Two motor leads, Ø3.5 mm, must cross a robot's wrist joint that swings 270°. Each lies as a flat spiral in a fixed hood, and this part turns inside with the wrist. Levels count outward from the wrist's middle.

- It is held in a hollow steel journal, bore Ø22, from 35 to 57 mm.
- A fixed cap with a Ø38.5 opening ends at 58 mm. Its screw heads, on Ø71, end at 61 mm.
- The hood's bore is Ø80.3 and its lid lies at 73.6 mm.
- The two spirals must not touch each other. Each is 420 mm long and packs to three turns at most.
- Both leads then pass inward through the journal into the wrist, without sharp edges.
- Leads rub at every move; no lubricant.
- 300 a year.

Leads that slide on their support for years want a smooth, dry-running plastic, so the spool is acetal. Nearly everything about it is round, and it is turned from bar.

A Ø22.08 shank is pressed into the journal and needs no screw. Outside the cap, a Ø44 hub lifts the first disc to 62.2 mm, clear of the screw heads. Two discs, Ø79 and 1.5 mm thick, form one lane between them and a second under the hood's lid. Each lane is 4.2 mm wide: a 3.5 mm lead moves freely but can't climb over its neighbour.

The arbor is Ø30, which leaves 24.5 mm of radial room. Three packed turns fill 10.5 mm of that, and the rest lets the spiral open and close.

A milled window, 10 mm wide, opens the arbor's wall to the leads. Inside, a cone leads from Ø26 down to the Ø19 bore.

The leads rub on the window's edges, both in the arbor's wall and in the discs, which it cuts out to Ø39, and on the discs' rims on the lanes. Left square, these would scrape the leads at every move, so they are rounded to R0.7. The second disc's rim under the lid has a 0.5 mm chamfer, and there it is the chamfer's edge on the lane that is rounded. At the window the second disc is rounded on both sides, which leaves 0.1 mm of its 1.5 mm flat. The lanes' corners at the arbor have the same radius, so that the window's rounding runs on from disc to arbor. A lead's own radius, 1.75 mm, is larger and clears them.

The part in CadQuery (millimetres):

```python
"""Lead spool."""

import math
import cadquery as cq

LEAD = 0.5  # lead-in chamfer
LINER_TIGHT = 0.08
SMALL_BEARING = (30, 42, 7)
SPOOL_D, SPOOL_BORE, SPOOL_HUB, ARBOR_D, SPOOL_WALL, SPOOL_Y, LANE_W = 79, 19, 44, 30, 1.5, -62.2, 4.2
SPOOL_WINDOW, SPOOL_WINDOW_W = (300, 200), 10  # angles between which the leads pass into the arbor
SPOOL_ROUND = 0.7  # radius of the edges on which the leads rub
WRIST_W = 78
TRUNNION_BORE = 22
J5_BEARING_Y = 49


def polar(d, angle, at=(0, 0)):
    return at[0] + d / 2 * math.cos(math.radians(angle)), at[1] + d / 2 * math.sin(math.radians(angle))


BEARING_AT = J5_BEARING_Y - WRIST_W / 2  # from the wrist's side face, on which the hollow journal (trunnion) is seated
TRUNNION_ENDS = -4, BEARING_AT + SMALL_BEARING[2] + 1
LANES = [-SPOOL_Y + SPOOL_WALL + k * (LANE_W + SPOOL_WALL) for k in (0, 1)]
LID_Y = -LANES[1] - LANE_W
SPOOL_SEAT, SPOOL_REAR, SPOOL_END = WRIST_W / 2 + TRUNNION_ENDS[1], WRIST_W / 2 + TRUNNION_ENDS[0] - 2, -LID_Y - 0.3
ARBOR_BORE, SPOOL_FLOOR = ARBOR_D - 4, -SPOOL_Y - 2
SEAT_R, COLLAR_R = (TRUNNION_BORE + LINER_TIGHT) / 2, SMALL_BEARING[0] / 2 - 1

# (radius, level)
OUTSIDE = [
    (SEAT_R - LEAD, SPOOL_REAR),
    (SEAT_R, SPOOL_REAR + LEAD),
    (SEAT_R, SPOOL_SEAT),
    (COLLAR_R - LEAD, SPOOL_SEAT),
    (COLLAR_R, SPOOL_SEAT + LEAD),
    (COLLAR_R, SPOOL_FLOOR - SPOOL_WALL),
    (SPOOL_HUB / 2 - LEAD, SPOOL_FLOOR - SPOOL_WALL),
    (SPOOL_HUB / 2, SPOOL_FLOOR - SPOOL_WALL + LEAD),
    (SPOOL_HUB / 2, -SPOOL_Y),
    (SPOOL_D / 2 - LEAD, -SPOOL_Y),
    (SPOOL_D / 2, -SPOOL_Y + LEAD),
    (SPOOL_D / 2, LANES[0]),
    (ARBOR_D / 2, LANES[0]),
    (ARBOR_D / 2, LANES[0] + LANE_W),
    (SPOOL_D / 2, LANES[0] + LANE_W),
    (SPOOL_D / 2, LANES[1] - LEAD),
    (SPOOL_D / 2 - LEAD, LANES[1]),
    (ARBOR_D / 2, LANES[1]),
    (ARBOR_D / 2, SPOOL_END),
]
INSIDE = [
    (SPOOL_BORE / 2 + LEAD, SPOOL_REAR),
    (SPOOL_BORE / 2, SPOOL_REAR + LEAD),
    (SPOOL_BORE / 2, SPOOL_SEAT + 0.5),
    (ARBOR_BORE / 2, SPOOL_FLOOR),
    (ARBOR_BORE / 2, SPOOL_END),
]


def turned(points):
    """Revolves a closed profile of (radius, level) about Z."""
    return cq.Workplane("XZ").polyline(points).close().revolve(360, (0, 0), (0, 1))


def spool_window():
    last, first = SPOOL_WINDOW
    middle = (first + last) / 2
    outer, inner = ARBOR_D - 1 + SPOOL_WINDOW_W, ARBOR_D - 1 - SPOOL_WINDOW_W
    height = SPOOL_END - SPOOL_FLOOR
    plane = cq.Workplane("XY", origin=(0, 0, SPOOL_FLOOR))
    slot = (
        plane.moveTo(*polar(outer, first))
        .threePointArc(polar(outer, middle), polar(outer, last))
        .threePointArc(polar(SPOOL_WINDOW_W, last + 90, polar(ARBOR_D - 1, last)), polar(inner, last))
        .threePointArc(polar(inner, middle), polar(inner, first))
        .threePointArc(polar(SPOOL_WINDOW_W, first - 90, polar(ARBOR_D - 1, first)), polar(outer, first))
        .close()
        .extrude(height)
    )
    bore = plane.circle(ARBOR_BORE / 2).extrude(height)  # with the bore, so that the wall's inner edges are rounded here
    return (
        bore.union(slot)
        .edges("|Z")
        .filter(
            lambda e: abs(math.hypot(e.Center().x, e.Center().y) - ARBOR_BORE / 2) < 0.01
            and e.Center().x < ARBOR_BORE / 2 - 1
        )
        .fillet(SPOOL_ROUND)
    )


LANE_FACES = LANES[0], LANES[0] + LANE_W, LANES[1]
WINDOW_R = (ARBOR_D - 1 + SPOOL_WINDOW_W) / 2  # to which the window cuts out the discs


def lane_edges(part):
    """The round edges that lie in a disc's face on a lane."""
    return part.edges("%CIRCLE").filter(lambda e: min(abs(e.Center().z - z) for z in LANE_FACES) < 0.01)


spool = turned(OUTSIDE + INSIDE[::-1])
spool = (
    spool.edges("%CIRCLE")
    .filter(lambda e: abs(e.radius() - SPOOL_BORE / 2) < 0.01 and e.Center().z > SPOOL_SEAT)
    .fillet(SPOOL_ROUND)
)
spool = lane_edges(spool).fillet(SPOOL_ROUND)  # the discs' rims, and the lanes' corners at the arbor
spool = spool.cut(spool_window())
spool = (
    lane_edges(spool).filter(lambda e: abs(e.radius() - WINDOW_R) < 0.01).fillet(SPOOL_ROUND)
)  # runs on round the window and along the arbor's wall
spool = spool.cut(
    turned(
        [
            (ARBOR_D / 2 - 2 * LEAD, SPOOL_END + LEAD),
            (ARBOR_D / 2 + LEAD, SPOOL_END + LEAD),
            (ARBOR_D / 2 + LEAD, SPOOL_END - 2 * LEAD),
        ]
    )
)  # chamfers the arbor's end

result = spool
```
